Design the plate that a pneumatic gripper is mounted on, so that the gripper can be changed without touching the stand behind it. Datum: the tool axis.

The stand's plate is 10 mm thick and has clearance holes for M8 at ±55 and ±75 mm (x, y); those screws come from behind. The gripper's body covers 160 x 150 mm (x, y) on the front. Its four M8 screws, at ±14 and ±50, come from the front and reach 11 mm past its base. Its jaws slide along y, 4 mm clear of the mounting plane, and their outer faces are 118 mm from the axis when closed. Swinging a package puts up to 150 N·m on the joint. It all counts against the robot's payload. We'll order 1,500 a year.

Screws arrive from both sides and no nut would be reachable under the gripper, so all eight holes are threaded M8 in the plate itself. The gripper's screws reach in 11 mm, which sets the thickness at 12: full use of the thread, and nothing stands out behind. From the other side an M8x20 passes 10 mm of stand and engages 10.

If the gripper tips about its long edge, 75 mm from the axis, each screw of the far pair pulls about 150 × 0.125 / (2 × (0.125² + 0.025²)) = 580 N. That is little for 11 mm of thread in aluminium, so 6061-T6 will do. It weighs about 1.3 kg, a third of what steel would.

The outline is 170 × 240 with 8 mm corners. It stands 5 mm past the body at the sides and runs under the closed jaws at the ends. The plate is laser-cut, tapped in a jig and left bare.

The part in build123d (millimetres):

```python
"""Gripper plate."""

from collections import namedtuple
from build123d import *

MIDDLE = [(0, 0)]
Seat = namedtuple("Seat", "d top floor at cored fit", defaults=(MIDDLE, 0, False))  # round recess; a fit has a lead-in
Pad = namedtuple("Pad", "w h top floor at r", defaults=(MIDDLE, 11))  # flat or pocket with round corners
Tapped = namedtuple("Tapped", "d top floor at pitch", defaults=(MIDDLE, None))
Countersunk = namedtuple("Countersunk", "d top floor at head")
Groove = namedtuple("Groove", "inner outer top floor at", defaults=(MIDDLE,))  # undercut ring; inner 0: in a bore
Spigot = namedtuple("Spigot", "inner outer top floor at", defaults=(MIDDLE,))  # the ring cut away round a pilot, which has a lead-in
PITCH = {3: 0.5, 4: 0.7, 5: 0.8, 6: 1, 8: 1.25, 10: 1.5, 12: 1.75, 16: 2, 20: 2.5}
LEAD_IN = 0.5


def corners(u, v, at=(0, 0)):
    return [(at[0] + i * u, at[1] + j * v) for i in (-1, 1) for j in (-1, 1)]


ADAPTER_BOLTS = corners(55, 75)
GRIPPER_PLATE, GRIPPER_PLATE_T, GRIPPER_BOLTS = (170, 240), 12, corners(14, 50)
GRIPPER_PLATE_HOLES = [Tapped(8, GRIPPER_PLATE_T, -3, ADAPTER_BOLTS + GRIPPER_BOLTS)]


def spot(side, at, level):
    """The point at that level of a side's axis."""
    point = list(at)
    point.insert("XYZ".index(side[-1]), level)
    return Vector(*point)


def way(side):
    return spot(side, (0, 0), -1 if side[0] == "-" else 1)


def facing(side, level=0, at=(0, 0)):
    """A place whose z axis points to that side."""
    return Location(Plane(spot(side, at, level), x_dir=(0, 1, 0) if side[1] == "X" else (1, 0, 0), z_dir=way(side)))


def across(axis, level=0):
    return {"X": Plane.YZ.offset(level), "Y": Plane.XZ.offset(-level), "Z": Plane.XY.offset(level)}[axis]


def outline(points, plane=Plane.XY):
    """A polygon; a third number rounds that corner."""
    with BuildSketch(plane) as sketch:
        Polygon(*[p[:2] for p in points], align=None)
        for p in points:
            if len(p) > 2:
                fillet(sketch.vertices().sort_by_distance((*p[:2], 0))[0], p[2])
    return sketch.sketch


def discs(d, at=MIDDLE, plane=Plane.XY, bore=0):
    with BuildSketch(plane) as sketch:
        with Locations(*at):
            Circle(d / 2)
            if bore:
                Circle(bore / 2, mode=Mode.SUBTRACT)
    return sketch.sketch


def panels(w, h, r=0, at=MIDDLE, plane=Plane.XY):
    with BuildSketch(plane) as sketch:
        with Locations(*at):
            if 2 * r == min(w, h):
                SlotOverall(max(w, h), 2 * r, rotation=90 * (h > w))
            elif r:
                RectangleRounded(w, h, r)
            else:
                Rectangle(w, h)
    return sketch.sketch


def pitch_of(thread):
    return thread.pitch or PITCH[thread.d]


def edge_ring(r, size):
    """What a chamfer takes off the end of a pilot."""
    with BuildPart() as part:
        revolve(outline([(r - size, 0), (r + size, 0), (r + size, -2 * size)], Plane.XZ), Axis.Z)
    return part.part


def machine(cuts):
    """Cuts a table of features into the part that is being built."""
    for side, features in cuts.items():
        down = -way(side)
        for f in features:
            mouth, depth = across(side[1], f.top), abs(f.top - f.floor)
            if isinstance(f, Pad):
                shape = panels(f.w, f.h, f.r, f.at, mouth)
            elif isinstance(f, (Groove, Spigot)):
                shape = discs(f.outer, f.at, mouth, f.inner)
            else:
                shape = discs(f.d, f.at, mouth)
            extrude(shape, depth, dir=down, mode=Mode.SUBTRACT)
            if isinstance(f, Tapped):
                extrude(discs(f.d - pitch_of(f), f.at, mouth), depth + 2 * pitch_of(f), dir=down, mode=Mode.SUBTRACT)
            if isinstance(f, Countersunk) or isinstance(f, Seat) and f.fit:
                edge = LEAD_IN if isinstance(f, Seat) else (f.head - f.d) / 2
                with Locations(*[facing(side, f.top, at) for at in f.at]):
                    Cone(f.d / 2 - LEAD_IN, f.d / 2 + edge, edge + LEAD_IN, align=(Align.CENTER, Align.CENTER, Align.MAX), mode=Mode.SUBTRACT)
            if isinstance(f, Spigot):
                with Locations(*[facing(side, f.top, at) for at in f.at]):
                    add(edge_ring(f.inner / 2, 2 * LEAD_IN), mode=Mode.SUBTRACT)


shape = panels(*GRIPPER_PLATE, 8)
t = GRIPPER_PLATE_T
holes = GRIPPER_PLATE_HOLES
cuts = None

with BuildPart() as part:
    extrude(shape, t)
    machine({"+Z": holes})
    machine(cuts or {})

result = part.part
```
